A walking robot stands on this plate, which spreads the load from the ankle's force sensor over a rubber sole. Datum: the centre of the sensor's underside, x forward.

- Sensor: Ø50, with four M4 threads at x ±12, y ±15, screwed from below.
- Sole: glued on underneath, from x −97 to 156 and 96 wide. No screw head may stand out into it.
- The shoe cover sits on top, with screw bosses of Ø9 at x 100, y ±20 and at x −78, y 0, for 2.9 mm tapping screws from below. Its wall comes down round the plate to the sole, and leaves room from about x −94 to 150, 92 wide.
- Load: as the heel lifts, 640 N from the floor at x 130, once a stride, for 18 million strides.
- Every gram here is swung with the leg.
- 80 a year.

The forefoot is a cantilever from the sensor, so the plate is 7075, 7 thick, and milled from both sides.

Its outline runs from x −90 to 148 and is 84 wide, a little inside the sole and the shoe's wall all round. Since the foot is swung, two pockets take out weight, one under the forefoot and one in the heel. They leave a floor of 2.5 and, at the forefoot, rims 12 wide and 7 high.

The weakest section is at x 46, where the front pocket reaches its full width: 640 N × 84 mm = 54 N m on a section modulus of about 255 mm³, or 210 MPa of compression along the top of the rims. That is under half of the alloy's yield strength. The underside is stretched with only about 110 MPa, but the screws' counterbores there can double that, and over 18 million strides this may come close to the fatigue limit, so the plate needs an endurance test. The pocket's corners have a radius of 10.

The sensor's screws are sunk by 4, the height of an M4 head, so the underside stays flat for the sole. The shoe's three screws are sunk by 3.

The model, in build123d:

```python
"""Foot plate. Stiffens the sole. z counts from the ankle's axes, 54 above the sensor's underside"""

import math
from collections import namedtuple
from build123d import *

Z = Vector(0, 0, 1)
SUB = Mode.SUBTRACT
Thread = namedtuple("Thread", "pitch clear head high key sink")
METRIC = {2: Thread(0.4, 2.4, 3.8, 2, 1.5, 4.4), 2.5: Thread(0.45, 2.9, 4.5, 2.5, 2, 5), 3: Thread(0.5, 3.4, 5.5, 3, 2.5, 6), 4: Thread(0.7, 4.5, 7, 4, 3, 7.5),
          5: Thread(0.8, 5.5, 8.5, 5, 4, 9.5), 6: Thread(1, 6.6, 10, 6, 5, 11), 8: Thread(1.25, 9, 13, 8, 6, 15)}


def rod(at, way, d, length):
    """A cylinder from a point, for a boss or a hole."""
    return Solid.make_cylinder(d / 2, length, Plane(origin=at, z_dir=way))


def in_space(axis, at, u, v):
    return Vector({"x": (at, u, v), "y": (u, at, v), "z": (u, v, at)}[axis])


def outline(axis, at, circles):
    """The face inside a belt laid anticlockwise round circles (u, v, radius). A hollow corner has a negative radius, a sharp one none; u and v are the other two of x, y, z."""
    circles = [(*c, 0)[:3] for c in circles]
    spot = lambda c, angle: in_space(axis, at, c[0] + c[2] * math.cos(angle), c[1] + c[2] * math.sin(angle))
    if len(circles) == 1:
        return Face(Wire([Edge.make_circle(circles[0][2], Plane(origin=in_space(axis, at, *circles[0][:2]), z_dir=in_space(axis, 1, 0, 0)))]))
    pairs = list(zip(circles, circles[1:] + circles[:1]))
    normals = [math.atan2(b[1] - a[1], b[0] - a[0]) - math.acos((a[2] - b[2]) / math.dist(a[:2], b[:2])) for a, b in pairs]
    edges = []
    for (a, b), before, after in zip(pairs, normals[-1:] + normals[:-1], normals):
        turn = (after - before) % math.tau - math.tau * (a[2] < 0)
        if a[2]:
            edges.append(Edge.make_three_point_arc(spot(a, before), spot(a, before + turn / 2), spot(a, after)))
        edges.append(Edge.make_line(spot(a, after), spot(b, after)))
    return Face(Wire(edges))


def slab(axis, span, circles, mode=Mode.ADD):
    """Extrudes an outline along an axis between two limits."""
    return extrude(outline(axis, min(span), circles), max(span) - min(span), dir=in_space(axis, 1, 0, 0), mode=mode)


def pad(u, v, r):
    """The corners of a rounded rectangle between pairs of limits."""
    (u0, u1), (v0, v1) = sorted(u), sorted(v)
    return [(u0 + r, v0 + r, r), (u1 - r, v0 + r, r), (u1 - r, v1 - r, r), (u0 + r, v1 - r, r)]


def drill(spots, towards, d, depth):
    add([rod(at, towards, d, depth) for at in spots], mode=SUB)


def screw_holes(seats, axis, d, grip, sunk=0):
    """Clearance holes under screw heads that look along the axis, sunk so deep."""
    drill(seats, -Vector(axis), METRIC[d].clear, grip)
    if sunk:
        drill(seats, axis, METRIC[d].sink, sunk)


FOOT_PLATE = (-61, -54)
SENSOR_SCREWS = [(x, y) for x in (-12, 12) for y in (-15, 15)]
SHOE_SCREWS = [(100, -20), (100, 20), (-78, 0)]

low, top = FOOT_PLATE
with BuildPart() as plate:
    slab("z", FOOT_PLATE, [(-64, 0, 26), (5, -20, 22), (70, -20, 22), (122, 0, 26), (70, 20, 22), (5, 20, 22)])
    slab("z", (low + 2.5, top), pad((36, 88), (-30, 30), 10), SUB)
    slab("z", (low + 2.5, top), pad((-66, -34), (-18, 18), 10), SUB)
    screw_holes([(*p, low + 4) for p in SENSOR_SCREWS], -Z, 4, 3, 4)
    screw_holes([(*p, low + 3) for p in SHOE_SCREWS], -Z, 3, 4, 3)

result = plate.part
```
